In a mask gripper, one small air cylinder moves two pushers 4 mm forward against the mask's rear edge, and the yoke links them so that both arrive together. Taking the midpoint between two guide blocks, at the height of their tops, as datum: the blocks are 30 mm to either side, each with four M2 threads at 12 × 8 mm; the pushers hang at the same height, 63.5 mm to either side, each with M2 threads 10 and 16 mm ahead; and the cylinder's rod comes from behind, 2 mm below the datum, with a shoulder 13 mm back and an M3 thread 5 mm long. The cover's roof is 5 mm above the datum and the gripper's floor 8 mm below it, the room is 140 mm wide, the force peaks at 6 N, and 200 are wanted yearly.

Both pushers must move as one, so the yoke is a single milled piece of aluminium 6061-T6. A plate 3 mm thick lies on the guide blocks and leaves 2 mm under the cover.

Its middle is 80 mm wide and covers both blocks. In front it widens to a crossbar, 134 mm long and 12 mm deep, that reaches the pushers. At the peak each pusher takes 3 N, 33.5 mm outside its block. The bar bends in its own plane by 3 × 33.5³/(3 × 69,000 × 432) = 0.001 mm, so the two stay level with each other.

The rod arrives below the plate, so a lug of 12 × 6 mm hangs 6.5 mm down at the rear edge and is tapped M3 right through. It clears the floor by 1.5 mm. All M2 screws are countersunk to keep their heads out of the gap under the roof. Inside corners have a 4 mm radius for the cutter.

The part in CadQuery (millimetres):

```python
"""Pusher yoke."""

import cadquery as cq

GRIPPER_FRONT = -226
PUSHER_X = 63.5
PUSHER_W = 7
PUSHER_Y = GRIPPER_FRONT
SLIDE_X, SLIDE_Y, SLIDE_H = 30, -185, 8  # size 7 miniature guide
YOKE_T, YOKE_BACK, YOKE_BAR, YOKE_LUG = 3, -172, (-204, -192), (12, 6, 6.5)
CYLINDER = (22, 28, 12)
SIDES = (-1, 1)
CLEAR = {2: 2.4, 2.5: 2.9, 3: 3.4, 4: 4.5, 5: 5.5, 8: 9}


def both(*points):
    return [(s * x, y) for x, y in points for s in SIDES]


def corners(width, depth):
    return both((width / 2, -depth / 2), (width / 2, depth / 2))


YOKE_SCREW_D, PUSHER_SCREW_D, ROD_END_D = 2, 2, 3
YOKE_SCREWS = [(s * SLIDE_X + x, y) for s in SIDES for x, y in corners(12, 8)]
PUSHER_SCREWS = both(*[(PUSHER_X, PUSHER_Y - SLIDE_Y + y) for y in (25, 31)])


def drill(body, d, points):
    """Clearance holes through the plate, countersunk for sunk heads."""
    return (
        body.copyWorkplane(cq.Workplane("XY", origin=(0, 0, YOKE_T)))
        .pushPoints(points)
        .cskHole(CLEAR[d], 2 * 1.12 * d, 90)
    )


back, bar, reach = YOKE_BACK - SLIDE_Y, [y - SLIDE_Y for y in YOKE_BAR], PUSHER_X + PUSHER_W / 2

plate = (
    cq.Workplane("XY")
    .center(0, (bar[0] + back) / 2)
    .rect(2 * (SLIDE_X + 10), back - bar[0])
    .extrude(YOKE_T)
    .edges("|Z and >Y")
    .fillet(3)
)
cross_bar = (
    cq.Workplane("XY")
    .center(0, (bar[0] + bar[1]) / 2)
    .rect(2 * reach, bar[1] - bar[0])
    .extrude(YOKE_T)
    .edges("|Z")
    .fillet(1)
)

# The inside corners, where the plate meets the bar
yoke = (
    plate.union(cross_bar)
    .edges("|Z")
    .filter(lambda e: abs(abs(e.Center().x) - SLIDE_X - 10) < 0.01 and abs(e.Center().y - bar[1]) < 0.01)
    .fillet(4)
)

lug = (
    cq.Workplane("XY")
    .center(0, back - YOKE_LUG[1] / 2)
    .rect(YOKE_LUG[0], YOKE_LUG[1])
    .extrude(-YOKE_LUG[2])
)
yoke = yoke.union(lug)

# Tapped hole for the piston rod, right through the lug
rod_hole = (
    cq.Workplane("XZ", origin=(0, back, CYLINDER[2] / 2 - SLIDE_H))
    .circle(ROD_END_D / 2)
    .extrude(YOKE_LUG[1])
)
yoke = yoke.cut(rod_hole)

yoke = drill(yoke, YOKE_SCREW_D, YOKE_SCREWS)
yoke = drill(yoke, PUSHER_SCREW_D, PUSHER_SCREWS)

result = yoke
```
